- The handle that slides two vacuum valves on a glass lifter: down grips, up releases. 200 a year.
- Datum: middle of the valve stems; x away from the housing, y up, depth from the glass.
- Two fixed 14 mm stems run vertically at depths 66 and 94. A sleeve, 25 mm across and 32 long, slides on each and must follow the grip. At grip both are centred on y 0.
- Travel: 12 mm, ended by bracket jaws at y ±58. The bracket's web is at x 21; its front edge is at depth 107.
- A 5 mm catch pin at y -26, depth 80, comes through the web, and must lock both positions.
- At release a 5 x 3 mm magnet must face a sensor at y -22, depth 64, on the housing side, and air must reach the stems from below.
- About 30 N by gloved hand; outdoors.

I print this in PA12: it is hollow and ribbed, with pockets from several sides, and 200 a year don't justify a mould.

It is a shell with 3 mm walls, 34 mm wide and open toward the housing, so the sleeves drop in sideways between two ribs 32.3 mm apart. At 104 mm long it has just the 12 mm of travel between the jaws. The hand's slot, 75 x 19 mm, lies in front of the bracket, centred on depth 122.

Two 6.5 mm holes, 12 mm apart in the closed side, take the catch pin at either end of the travel. The magnet's pocket is at y -34 and rises to the sensor's -22 at release. The stems pass with 0.25 mm all round. In the lower rib their holes widen to 18 mm, so air gets in past the stems.

CAD program (build123d, mm):

```python
"""Valve grip. A shell that is open toward the housing; the sleeves lie between its two ribs."""

from collections import namedtuple
from build123d import *

RIGHT = (1, 0, 0)
LEFT = (-1, 0, 0)
UP = (0, 1, 0)
PLAY = 0.3  # end play of the sleeves between the ribs
VALVE_Y = 12
VALVE_RED = 94
VALVE_GREEN = 66
VALVE_TRAVEL = 12
VALVE_DEPTH = (VALVE_RED + VALVE_GREEN) / 2
GRIP_WIDTH, GRIP_LENGTH, GRIP_BACK, GRIP_FRONT = 34, 104, 49, 146
GRIP_WALL, GRIP_RIB = 3, 3
GRIP_VENT = 18  # at release the air reaches the pads through the lower rib, round the stems
REED_Y = -10
REED_DEPTH = 64
MAGNET_D = 5
MAGNET_THICK = 3
BRACKET_SPAN = GRIP_LENGTH + VALVE_TRAVEL
STEM_D = 14
VALVE_SLEEVE_LENGTH = 32
CATCH_Y = VALVE_Y - 26
CATCH_HOLE = 6.5
BASE = (Align.CENTER, Align.CENTER, Align.MIN)
Bore = namedtuple("Bore", "at along d depth thread thread_depth reamed", defaults=(None, 0, False))


def drill(holes):
    """Drills, and taps, the piece that is being built."""
    for hole in holes:
        with Locations(Plane(hole.at, z_dir=hole.along)):
            Cylinder(hole.d / 2, hole.depth, align=BASE, mode=Mode.SUBTRACT)
            if hole.thread:
                Cylinder(hole.thread.d / 2, hole.thread_depth, align=BASE, mode=Mode.SUBTRACT)


GRIP_LOW, MAGNET_Y = -BRACKET_SPAN / 2, REED_Y - VALVE_Y - VALVE_TRAVEL
GRIP_STEM_HOLES = [Bore((0, GRIP_LOW, depth), UP, STEM_D + 0.5, GRIP_LENGTH) for depth in (VALVE_RED, VALVE_GREEN)]
RIB_PITCH = VALVE_SLEEVE_LENGTH + GRIP_RIB + PLAY
GRIP_VENTS = [Bore((0, -(RIB_PITCH + GRIP_RIB) / 2, depth), UP, GRIP_VENT, GRIP_RIB) for depth in (VALVE_RED, VALVE_GREEN)]


def grip_body(inset):
    """The grip's outside with its finger slot or, set in by the wall, the room inside it."""
    low, high, back, front = GRIP_LOW + inset, GRIP_LOW + GRIP_LENGTH - inset, GRIP_BACK + inset, GRIP_FRONT - inset
    rim, middle, shoulder = Plane.YZ.offset(-GRIP_WIDTH / 2), (low + high) / 2, front - 9
    with BuildPart() as body:
        with BuildSketch(rim) as side:
            with BuildLine():
                Polyline((low, shoulder), (low, back), (high, back), (high, shoulder))
                ThreePointArc((high, shoulder), (middle, front), (low, shoulder))
            make_face()
            fillet(side.vertices(), 8 - inset)
        extrude(amount=GRIP_WIDTH - inset)
        fillet(body.faces().sort_by(Axis.X)[-1].edges(), 5 - inset)
        with BuildSketch(rim):
            with Locations((middle, GRIP_FRONT - 24)):
                SlotCenterToCenter(GRIP_LENGTH - 48, 19 + 2 * inset)
        extrude(amount=GRIP_WIDTH, mode=Mode.SUBTRACT)
    return body.part


with BuildPart() as grip:
    with BuildSketch(Plane.XY.offset(GRIP_BACK)):
        with GridLocations(0, RIB_PITCH, 1, 2):
            Rectangle(GRIP_WIDTH, GRIP_RIB)
    extrude(amount=GRIP_FRONT - GRIP_BACK - 24)
    with BuildSketch(Plane.YZ.offset(-GRIP_WIDTH / 2)):
        SlotCenterPoint((MAGNET_Y, GRIP_BACK), (MAGNET_Y, REED_DEPTH), MAGNET_D + 2 * GRIP_WALL)
    extrude(amount=MAGNET_THICK + GRIP_WALL)
    add(grip_body(0), mode=Mode.INTERSECT)
    add(grip_body(0) - grip_body(GRIP_WALL))
    drill(GRIP_STEM_HOLES + GRIP_VENTS + [Bore((-GRIP_WIDTH / 2, MAGNET_Y, REED_DEPTH), RIGHT, MAGNET_D + 0.2, MAGNET_THICK)])
    drill([Bore((GRIP_WIDTH / 2, CATCH_Y - VALVE_Y - lift, VALVE_DEPTH), LEFT, CATCH_HOLE, GRIP_WALL) for lift in (0, VALVE_TRAVEL)])

result = grip.part
```
